This lever swings the left elbow of a ceiling-hung picking robot, 380 mm from the shoulder axis, with up to 1100 N m. It is held on a gear unit's flange, 100 mm across, with a 50 mm H7 recess 6 mm deep, and eleven M8 threads and an 8 mm dowel on 80 mm; the elbow's steel pin, 36 mm thick, is centred 36 mm in front of that flange between cheeks 46 mm apart. A parallel rod, 30 mm thick, runs above it on pivots 18 mm thick and 46 mm long, 177 mm from shoulder and elbow, with 75 mm between centre lines at the travel limits and 54 mm in a crash, when a 36 mm buffer, centred 10 mm in front of the flange, strikes either edge 78 mm from the shoulder with 32 kN; a 10 mm zeroing pin enters 97 mm along and 39 mm below the centre line, and 100 are needed a year.

The arm is milled from 6061-T6 plate: light, and without a forging die that 100 a year would not repay. It tapers from a 59 mm radius at the shoulder to 26 mm at the elbow and is 44 mm thick, which leaves 1 mm to each cheek.

Bending is mild. Where the thick root ends, 105 mm out, 1100 × 275/380 = 796 N m on a solid 79 × 44 mm gives 17 MPa. The root is 58 mm thick toward the gear unit, so its edge reaches past the buffers' centres.

A 98 mm cup lets short M8 screws clamp a floor of about 10 mm. A spigot centres the arm, and the dowel stands in a radial slot, so the two never fight. The root stops 0.2 mm short of the flange, room for a friction shim.

In a crash the rod would strike the upper edge. A channel 32 mm wide, with its floor 29 mm from the centre line, lets it in with almost 10 mm to spare. The rod's pivots are wider than the channel: when the raised arm crashes, the inner one, 169 mm along, comes within 45 mm of the centre line and clears the edge, there at 44.5 mm, by only about 0.5 mm.

The part in build123d (millimetres):

```python
"""Left upper arm: the right arm mirrored. The origin is on the shoulder axis, in the middle of the 44 mm thickness;
z points to the gear unit, whose flange lies at z = 36, and -y to the rod."""

import math
from build123d import *

ARM_L = 380
LEAD = 0.5  # lead-in chamfer
PLAY = 0.03  # off a locating spigot
CLEARANCE = {3: 3.4, 4: 4.5, 6: 6.6, 8: 9, 10: 11}
DOWEL_FLOAT, SLOT_DEPTH = 1, 7.5  # room at each end of the dowel's slot; the slot's depth
BIG_DOWEL_D = 8
PIN_HOLE_D = 10
OUTPUT_PILOT_D = 50
OUTPUT_PCD = 80
OUTPUT_HOLES = 12
HUB_R, TIP_R = 59, 26
ARM_T = 44
CHANNEL_W, CHANNEL_Y = 32, 29  # the rod enters it only past the software limits, and clears its floor with a buffer crushed
HEEL_X, HEEL_H, ARM_SPIGOT_H = 105, 14, 5  # toward the reducer the arm's root is thicker, and meets the buffers
FRICTION_SHIM_T = 0.2  # between heel and output flange, within HEEL_H
CUP_D, ARM_GRIP = 98, 10  # the screws' heads lie in a cup, under the channel
ZERO_HOLE = (97, -39)
ELBOW_EYE_D = 36


def polar(radius, angle, centre=(0, 0)):
    return (centre[0] + radius * math.cos(math.radians(angle)), centre[1] + radius * math.sin(math.radians(angle)))


def ring_of(pcd, count, start=0, centre=(0, 0)):
    return [polar(pcd / 2, start + 360 * k / count, centre) for k in range(count)]


BOSS_Z = ARM_T / 2 + HEEL_H  # from the arm's middle to the reducer's output face
HEEL_Z = BOSS_Z - FRICTION_SHIM_T
ARM_DOWEL, *ARM_SCREWS = ring_of(OUTPUT_PCD, OUTPUT_HOLES)
UP = (0, 0, 1)
DOWN = (0, 0, -1)


def spots(out, level, points):
    """Points on the face that looks toward out; each gives the two other coordinates."""
    k = [abs(v) for v in out].index(1)
    return [(*p[:k], level, *p[k:]) for p in points]


def facing(out, level, points=((0, 0),)):
    return [Location(Plane(p, z_dir=out)) for p in spots(out, level, points)]


def turned(profile, axis=Axis.Z):
    """A body of revolution: (radius, z) about Z, or (x, radius) about X."""
    with BuildPart() as body:
        with BuildSketch(Plane.XZ):
            with BuildLine():
                Polyline(*profile, close=True)
            make_face()
        revolve(axis=axis)
    return body.part


def cut_at(places, cutter):
    with Locations(*places):
        add(cutter, mode=Mode.SUBTRACT)


def plain_hole(d, depth):
    return turned([(0, 0), (d / 2, 0), (d / 2, -depth), (0, -depth)])


def seat(d, depth, through=False):
    """A bored or reamed hole with its lead-in; a through one has a lead-in at each end."""
    far = [(d / 2, LEAD - depth), (d / 2 + LEAD, -depth)] if through else [(d / 2, -depth)]
    return turned([(0, 0), (d / 2 + LEAD, 0), (d / 2, -LEAD), *far, (0, -depth)])


def dowel_slot(d, angle=0):
    """Its flanks fit the dowel, H7; it has a lead-in all round."""
    with BuildPart() as slot:
        with BuildSketch():
            SlotCenterToCenter(2 * DOWEL_FLOAT, d, rotation=angle)
        extrude(amount=-SLOT_DEPTH)
        with BuildSketch():
            SlotCenterToCenter(2 * DOWEL_FLOAT, d + 2 * LEAD, rotation=angle)
        extrude(amount=-LEAD, taper=45)
    return slot.part


def block(xs, ys, zs):
    return Solid.make_box(abs(xs[1] - xs[0]), abs(ys[1] - ys[0]), abs(zs[1] - zs[0]), Plane((min(xs), min(ys), min(zs))))


def belt(circles):
    """The outline of a belt that runs anticlockwise round circles (centre, radius)."""
    normals = []
    for (a, ra), (b, rb) in zip(circles, circles[1:] + circles[:1]):
        normals.append(math.degrees(math.atan2(b[1] - a[1], b[0] - a[0]) - math.acos((ra - rb) / math.dist(a, b))))
    with BuildSketch() as outline:
        with BuildLine():
            for k, (centre, r) in enumerate(circles):
                following, r_next = circles[(k + 1) % len(circles)]
                CenterArc(centre, r, normals[k - 1], (normals[k] - normals[k - 1]) % 360)
                Line(polar(r, normals[k], centre), polar(r_next, normals[k], following))
        make_face()
    return outline.sketch


def arm_outline():
    return belt([((0, 0), HUB_R), ((ARM_L, 0), TIP_R)])


def make_upper_arm():
    """The right arm: z points to the reducer, y to the rod."""
    half, r, tip = ARM_T / 2, (OUTPUT_PILOT_D - PLAY) / 2, BOSS_Z + ARM_SPIGOT_H
    with BuildPart() as arm:
        extrude(Plane.XY.offset(-half) * arm_outline(), half + HEEL_Z, dir=UP)
        add(block((HEEL_X, 2 * ARM_L), (-HUB_R, HUB_R), (half, HEEL_Z)), mode=Mode.SUBTRACT)
        add(turned([(0, HEEL_Z), (r, HEEL_Z), (r, tip - LEAD), (r - LEAD, tip), (0, tip)]))
        add(block((-HUB_R, ARM_L), (CHANNEL_Y, 2 * HUB_R), (-CHANNEL_W / 2, CHANNEL_W / 2)), mode=Mode.SUBTRACT)
        cut_at(facing(DOWN, -half), plain_hole(CUP_D, half + BOSS_Z - ARM_GRIP))
        cut_at(facing(UP, HEEL_Z, ARM_SCREWS), plain_hole(CLEARANCE[8], ARM_GRIP))
        cut_at([Pos(*ARM_DOWEL, HEEL_Z)], dowel_slot(BIG_DOWEL_D))
        cut_at(facing(UP, half, [(ARM_L, 0)]), seat(ELBOW_EYE_D, ARM_T, through=True))
        cut_at(facing(UP, HEEL_Z, [ZERO_HOLE]), seat(PIN_HOLE_D, half + HEEL_Z, through=True))
    return arm.part


with BuildPart() as arm:
    add(mirror(make_upper_arm(), Plane.XZ, mode=Mode.PRIVATE))

result = arm.part
```
